I need the lengthwise members for the sides of a small outdoor robot's frame. Each one fits between a front and a rear post whose facing sides are 410 mm apart. The posts are 20 mm square, with 6 mm T-slots, and we stock M4 and M5 nuts for those slots.

Brackets, plates and shelves get bolted to any of the rail's long faces, at places that will still change from one robot to the next. Nothing may stand out beyond the posts' faces.

The worst-placed rail takes a wheel's shock as two sideways pulls of 280 N, at 12 and 148 mm from its front end. Treat the ends as simply supported. It gets damp but isn't in direct spray. We need 60 a year.

Fixings that keep moving call for a slot along every face, so this is a length of stock 20 x 20 mm T-slot profile in 6063-T6, sawn square at 410 mm. It has the posts' 6 mm slot, so the same nuts fit everywhere, and its faces lie flush with theirs.

The two pulls bend it by about 29 N m at the 148 mm point. The slotted section has a modulus of about 750 mm³, which gives 38 MPa, far below the alloy's yield. A larger profile would stand out past the posts and gain nothing.

The ends stay plain. Brackets in the slots can tie the rail to the posts, so the saw cut is the only machining. All the rails are the same length and can't be mixed up.

The model, in build123d:

```python
"""Side rail."""

from build123d import *

CUT = Mode.SUBTRACT


def mirrored(half):
    """A whole outline from its half at +x."""
    return half + [(-p[0], *p[1:]) for p in reversed(half) if p[0]]


PROFILE, PROFILE_ROUND, PROFILE_CORE = 20, 17, 4.2
SLOT = mirrored([(3, 10), (3, 8), (6, 8), (6, 7), (3, 4)])
FRONT = -100
REAR = 350
BODY_L = REAR - FRONT
SIDE_L = BODY_L - 2 * PROFILE


def outline(points, plane=Plane.XY):
    """A face through (x, y) or (x, y, corner radius) points."""
    with BuildSketch(plane) as sketch:
        Polygon(*[p[:2] for p in points], align=None)
        for x, y, radius in (p for p in points if len(p) == 3):
            fillet(sketch.vertices().sort_by_distance((x, y, 0))[0], radius)
    return sketch.sketch


def profile_section(quarter_round):
    """Four slots, or two slots and a round corner toward +x +y."""
    half = PROFILE / 2
    with BuildSketch() as section:
        add(outline([(half, half, PROFILE_ROUND if quarter_round else 1), (-half, half, 1), (-half, -half, 1), (half, -half, 1)]))
        for turn in (90, 180) if quarter_round else (0, 90, 180, 270):
            Polygon(*SLOT, align=None, rotation=turn, mode=CUT)
        Circle(PROFILE_CORE / 2, mode=CUT)
    return section.sketch


length = SIDE_L

with BuildPart() as bar:
    extrude(profile_section(False), length)

result = bar.part
```
